On a small crankshaft, a taper bearing cone with a 20 mm bore faces the end of a 32 mm eccentric, 2 mm away, and this piece fills the gap and passes on about 3.5 kN of thrust at start. It sits on a 20.02 mm journal. It must also stop a roller cage, 35.6 mm inside and 40.4 mm outside, from wandering off the eccentric; the cage runs about an axis 1.5 mm off the journal's and rubs lightly, in grease. The nearest fixed part is 29 mm from the journal axis, and 18,000 pieces are needed a year.

Thrust asks for flat, parallel faces, and the rubbing cage asks for a hard one. A plain ring does both. At 18,000 a year it is blanked and pierced in one stroke from C45, hardened, and ground on both faces to 2 mm.

The outside diameter follows from the cage. Where the throw carries it furthest out, the cage covers radii from 19.3 to 21.7 mm. A 42 mm ring reaches 21 mm and so backs 1.7 of its 2.4 mm there, and all of it on the opposite side. It stays 8 mm clear of the nearest fixed part.

The 20.2 mm bore slips over the journal with 0.18 mm of play. The ring needs no centring, because it only passes on axial force. Both faces are alike, so it cannot be fitted the wrong way round.

CAD program (build123d, mm):

```python
"""Crank washer."""

from build123d import *

WASHER_OD, WASHER_BORE, WASHER_T = 42, 20.2, 2  # guides the roller cages
outer = WASHER_OD
bore = WASHER_BORE
thickness = WASHER_T

with BuildPart() as ring:
    with BuildSketch():
        Circle(outer / 2)
        Circle(bore / 2, mode=Mode.SUBTRACT)
    extrude(amount=thickness)

result = ring.part
```
